Eight pins pass through a metal disc into the fore-vacuum of a pump, three of them with its motor's 42 V supply at up to 6 A, and each pin needs an insulator that also seals. The pin is 1.5 mm thick, the hole in the disc 4.5 mm wide and 9 mm deep, and both metals are a nickel alloy that grows little with heat. The joint must hold 1 bar without leaking or giving off gas, stand baking at 100 °C and the push of a plug; 8,000 are needed a year.

Rubber or plastic would give off gas, so the insulator is alumina, brazed to pin and disc. The nickel alloy grows much as alumina does, and the joints don't crack as they cool from brazing.

The shape is a plain tube, which is pressed and fired. On sizes this small, firing is true only to about 0.05 mm either way, which could use up all the play for the braze, so the outside is then ground and the bore honed, both to within 0.01 mm. It is 4.45 mm outside and 1.55 mm inside, so each joint has 0.05 mm of play on the diameter for the braze to creep into. The surfaces to be brazed are metallised first, because braze doesn't wet bare ceramic. The layer is about 0.02 mm thick and would take 0.04 mm of the play, so the bare ceramic is ground to 4.41 mm and honed to 1.59 mm; the sizes above, and in the program, are those over the layer.

That leaves 1.41 mm of ceramic between pin and disc, ample for 42 V. The bead is 5 mm long, over three pin diameters, which steadies the pin when the plug goes on. It needn't fill the 9 mm hole. Air pressure pushes on it with only 1.6 N.

CAD program (OpenSCAD, mm):

```openscad
// Ceramic bead.

$fn = 96;

PIN_D = 1.5;
BEAD_D = 4.5;
BEAD_H = 5;
BRAZE_GAP = 0.05;

outside = BEAD_D - BRAZE_GAP;
bore = PIN_D + BRAZE_GAP;
height = BEAD_H;

eps = 0.01;

difference() {
    cylinder(d = outside, h = height);
    translate([0, 0, -eps])
        cylinder(d = bore, h = height + 2 * eps);
}
```
